Between the control bay and the insulated chamber of a benchtop vacuum oven stands a wall, 1,000 a year, that braces the front frame and carries 0.4 kg of electrics on its left face; the chamber's wool begins 28 mm to the right of that face. Measured back from the frame and up from two 40 mm wide floor rails, centred 36 and 412 mm back, 4.2 mm tapping screws hold the relay at 213 and 261 back, 329 up, the power supply at 107 back, 223 and 295 up, and the terminal block at 322 back, 187 and 343 up. The chamber's sensor is fitted through a grommet for a 22 mm hole at 167 back, 234 up; fifteen push-in tie mounts for 4.8 mm holes keep mains and 12 V apart; the heater loom is clipped at the rear edge, 260 up; pipes cross 442 back, and the roof is 489 up.

The wall has to be stiff enough to brace the frame and flat enough to mount modules on. A shallow pan of 1.2 mm DC01 steel, cut by laser and folded, does both. Its 16 mm flanges give edges to weld to the frame and rails. They point towards the chamber, so the bay side stays flat, and they still clear the wool by 12 mm.

At 410 mm long it reaches over the front edge of the rear rail, which begins 392 mm back, and stops 32 mm short of the crossing pipes. At 470 mm high it leaves 19 mm under the roof.

Module holes are 3.2 mm pilots, so the tapping screws cut their own thread and need no nuts behind. The tie mounts' holes set the wiring's ways: mains runs about 180 mm up, and the 12 V and sensor leads run forward about 330 and 354 mm up. The 22 mm hole lets the sensor be changed with the chamber in place.

The part in build123d (millimetres):

```python
"""Partition, drawn about the middle of its left face: x points forward, y up, the flanges to -z.

Places are first given in the oven: y back from the door's face, z up from the bench.
There the frame's back lies at y = 63.2 and the rails' tops at z = 51.2, from which the brief measures.
"""

from collections import namedtuple
from build123d import *

HEIGHT = 511
FOOT_H = 30
FRAME_Y = 62
T, LAP = 1.2, 16  # sheet and flanges
PARTITION_X = 135
CX, CZ = 425.5, FOOT_H + HEIGHT / 2  # middle of door and chamber
RAIL_H = 20
PILOT = 3.2
ROOM_D = 362
WALL = 3
MOUTH_Y = 54
BACK_Y = MOUTH_Y + ROOM_D + WALL
RIB_H = 40
RIB_XS = (-80, 80)
HEATER_Y = 245
BOSS_Y = 15
GROMMET_HOLE = 22
MOUNT_HOLE = 4.8
LOOM_REACH = 11
PILLAR_H = 16
CUT = Mode.SUBTRACT
BELOW = (Align.CENTER, Align.CENTER, Align.MAX)
FRONT, RIGHT, REAR, LEFT = (Rot(0, 0, a) * Rot(90, 0, 0) for a in (0, 90, 180, 270))  # a piece's z looks that way, its y up


def bay(y, z, turn=0):
    """On the partition, in the control bay; x points forward, or up when turned by 90."""
    return Pos(PARTITION_X, y, z) * LEFT * Rot(0, 0, turn)


PARTITION_L, PARTITION_H = 410, 470
PARTITION_AT = Pos(PARTITION_X, FRAME_Y + T + PARTITION_L / 2, FOOT_H + T + RAIL_H + PARTITION_H / 2) * LEFT
MAINS_Z = 230
SIGNAL_Z = 380
LOOM_Z = 322
FEED_Y = 105
RELAY_AT, SUPPLY_AT, BLOCK_AT, GROMMET_AT = bay(300, SIGNAL_Z), bay(170, 310, 90), bay(385, LOOM_Z - 6, 90), bay(HEATER_Y - BOSS_Y, CZ)
MOUNTS_AT = {
    "m0": bay(420, 222, -30), "m1": bay(335, 280, -90), "m2": bay(295, MAINS_Z), "m3": bay(225, MAINS_Z), "m4": bay(155, MAINS_Z), "h4": bay(452, LOOM_Z),
    "c1": bay(205, SIGNAL_Z), "c2": bay(130, SIGNAL_Z), "c3": bay(FEED_Y, 315, -90), "c4": bay(FEED_Y, 255, -90), "c5": bay(FEED_Y, 195, -90),
    "c6": bay(FEED_Y, 75, -90), "s1": bay(HEATER_Y - BOSS_Y, 350, 90), "s2": bay(190, SIGNAL_Z + 25), "s3": bay(FEED_Y, SIGNAL_Z + 25)}
PILLARS_AT = [Pos(CX - x, BACK_Y + RIB_H, LOOM_Z - LOOM_REACH) * REAR for x in RIB_XS]
LOOM_CLIPS_AT = [at * Pos(0, 0, PILLAR_H) for at in PILLARS_AT] + [Pos(PARTITION_X + 9, FRAME_Y + T + PARTITION_L, LOOM_Z - LOOM_REACH) * REAR]
Module = namedtuple("Module", "length width height screw terminals")
WAYS = 12
WAY_PITCH = 12
RELAY = Module(38, 45, 23, 4, {"1": (-14, -14), "2": (-14, 14), "3": (14, 14), "4": (14, -14)})
SUPPLY = Module(62, 51, 28, 3, {**{name: (-25, 9.5 * (k - 1)) for k, name in enumerate(("L", "N", "PE"))},
                                **{name: (25, 9.5 * (k - 1.5)) for k, name in enumerate(("V1", "V2", "COM1", "COM2"))}})
BLOCK = Module(WAYS * WAY_PITCH + 2, 30, 10, 4,
               {f"{row}{k}": (WAY_PITCH * (k - (WAYS + 1) / 2), y) for k in range(1, WAYS + 1) for row, y in (("A", -8), ("B", 8))})
MODULE_SCREWS = [at * Pos(s * (size.length / 2 + 5), 0, 3) for at, size in ((RELAY_AT, RELAY), (SUPPLY_AT, SUPPLY), (BLOCK_AT, BLOCK)) for s in (-1, 1)]


def pierce(at, places, d):
    """Holes through the sheet that sits at 'at', where the fasteners pass."""
    with Locations([at.inverse() * place for place in places]):
        Cylinder(d / 2, 24, mode=CUT)


def flange(length, height, t=T, ears=0):
    """A square bend of radius t and its flange: the outside corner lies along y, the sheet runs to -x, the flange to -z."""
    with BuildPart() as p:
        with BuildSketch(Plane.XZ), Locations((-2 * t, -2 * t)):
            Circle(2 * t)
            Circle(t, mode=CUT)
            Rectangle(2 * t, 2 * t, align=Align.MIN, mode=Mode.INTERSECT)
        extrude(amount=length / 2, both=True)
        with Locations((-t / 2, 0, -2 * t)):
            Box(t, length + 2 * ears, height - 2 * t, align=BELOW)
    return p.part


def pan(w, h, depth, boxed=False):
    """A panel with four flanges; boxed, it has shut corners and a return along each side."""
    with BuildPart() as p:
        Box(w - 4 * T, h - 4 * T, T, align=BELOW)
        with PolarLocations(h / 2, 2, 90):
            add(flange(w - 4 * T, depth, ears=2 * T * boxed))
        with PolarLocations(w / 2, 2):
            add(flange(h - 4 * T, depth - 2 * T * boxed, ears=(T - 0.5) * boxed))
            if boxed:
                add(Pos(0, 0, -depth) * Rot(0, 90, 0) * flange(h - 4 * T, LAP))
    return p.part


with BuildPart() as p:
    add(pan(PARTITION_L, PARTITION_H, LAP))
    pierce(PARTITION_AT, MODULE_SCREWS + LOOM_CLIPS_AT[2:], PILOT)
    pierce(PARTITION_AT, MOUNTS_AT.values(), MOUNT_HOLE)
    pierce(PARTITION_AT, [GROMMET_AT], GROMMET_HOLE)

result = p.part
```
